A motor reads its shaft angle from a small round magnet that turns in front of a sensor chip. This part carries the magnet on the shaft. Distances are from the shaft's rear end.

- Shaft tail: 7.98 mm diameter, 7.5 mm long, behind a 15 mm step.
- Magnet: 10 mm diameter, 2.5 mm thick, magnetised across its diameter, central on the shaft.
- Sensor surface: 5 mm beyond the shaft's end. The magnet needs a 1.5 mm gap to it.
- Nothing magnetic may surround the magnet.
- Fixed parts leave a round space 24 mm across.
- It turns at up to 3,000 rpm and reverses hard without slipping. It must come off for service.
- Up to about 100 °C.
- 20,000 a year.

The magnet has to run true and at a fixed distance, and its holder must not bend the field. Free-cutting brass, C360, does both and turns cleanly from bar.

The hub is 14 mm across and 10.5 long. Its 8 mm bore is 7 mm deep and ends on a step, which butts against the shaft's end and sets the distance without measuring. The magnet lies flush in a 10.05 mm pocket at the far end, glued in with an epoxy rated above 100 °C. Its face is therefore 3.5 mm past the shaft, which leaves the 1.5 mm gap. A 1 mm web separates bore and pocket.

Two M3 threads, 90° apart, take set screws that press the tail against the far side of the bore. Medium threadlocker keeps them tight as the shaft reverses, and still lets them out for service. The 0.02 mm of play shifts the magnet by only 0.01 mm. The wall is 3 mm thick there, so a 3 mm screw ends flush and nothing sticks out as it turns.

The part in CadQuery (millimetres):

```python
"""Encoder hub. z = 0 is its open end, toward the motor; the shaft's rear end butts at z = 7."""

from math import cos, radians, sin
import cadquery as cq

TAIL_D = 8
HUB_D, HUB_L, HUB_BORE_L, HUB_HOLE, HUB_SCREW_Z, HUB_SCREW_ANGLES = 14, 10.5, 7, 5, 5.2, (45, 135)
SENSE_T = 2.5
SENSE_POCKET = 10.05


def polar(radius, angle):
    return radius * cos(radians(angle)), radius * sin(radians(angle))


outer, bore, pocket = HUB_D / 2, TAIL_D / 2, SENSE_POCKET / 2
hub = (
    cq.Workplane("XZ")
    .polyline([(bore + 0.3, 0), (outer - 0.3, 0), (outer, 0.3), (outer, HUB_L - 0.3), (outer - 0.3, HUB_L), (pocket + 0.3, HUB_L), (pocket, HUB_L - 0.3),
               (pocket, HUB_L - SENSE_T), (HUB_HOLE / 2, HUB_L - SENSE_T), (HUB_HOLE / 2, HUB_BORE_L), (bore, HUB_BORE_L), (bore, 0.3)])
    .close()
    .revolve(360, (0, 0, 0), (0, 1, 0))
)
for angle in HUB_SCREW_ANGLES:  # M3
    plane = cq.Plane(origin=(0, 0, HUB_SCREW_Z), xDir=(0, 0, 1), normal=(*polar(1, angle), 0))
    hub = hub.cut(cq.Workplane(plane).circle(3 / 2).extrude(HUB_D))

result = hub
```
